In the vacuum head of a screw-locking machine, an O-ring seals round the turning screwdriver bit. This part lies on top of the O-ring, keeps it in its place, and catches the bit when something pushes it aside.
- Seat: a 10 mm bore in an aluminium body, down to a step. The O-ring lies below that step in a recess 6.5 mm across.
- A wire snap ring in the same bore begins 6 mm above the step.
- Bit: hard steel, 3.97 mm across here, up to 1,000 rpm. While it runs true it must not touch.
- At assembly the head is slid up over the fitted bit, so the bit's 3 mm tip enters this part from above, unseen.
- No lubricant may be used.
- 300 needed each year.

Contact with the bit is occasional but dry, at up to π × 3.97 × 1,000/60 ≈ 210 mm/s. Acetal slides on steel without grease and is softer than the bit, so the bush wears instead.

The bore is 4.3 mm before fitting. The seat squeezes the bush by 0.06 mm across, and nearly all of that reaches the bore, which closes to about 4.24 mm. A true-running bit then has about 0.14 mm all round, and the bush still covers 1.1 mm of the O-ring's recess on each side.

It is 6 mm long, which fills the space between step and snap ring. The outside is 10.06 mm, a light press in the 10 mm seat, and the lower end tapers to 9.6 mm so that it starts straight. At the top the bore opens to 6.3 mm over the last millimetre, so a 3 mm tip finds its way in from up to 1.6 mm off centre.

All of this is round. The bush is turned and drilled in one chucking, and the lead-in is cut in a second.

The model, in OpenSCAD:

```openscad
// Guide bush. Keeps the seal in, and catches the bit when it is pushed aside; running true, the bit clears it.

$fn = 96;

BUSH_D = 10;
BUSH_L = 6;
BUSH_BORE = 4.3;

// Profiles (diameter, z) that run upward
outside = [[BUSH_D - 0.4, 0], [BUSH_D + 0.06, 0.6], [BUSH_D + 0.06, BUSH_L]];
inside = [[BUSH_BORE, 0], [BUSH_BORE, BUSH_L - 1], [BUSH_BORE + 2, BUSH_L]];

// Revolves the half section through points (diameter, z) about z.
module turned(points) {
    rotate_extrude()
        polygon([for (p = points) [p[0] / 2, p[1]]]);
}

// A turned piece between two profiles (diameter, z) that run upward.
module sleeve_of(outside, inside) {
    turned(concat(outside, [for (i = [len(inside) - 1 : -1 : 0]) inside[i]]));
}

sleeve_of(outside, inside);
```
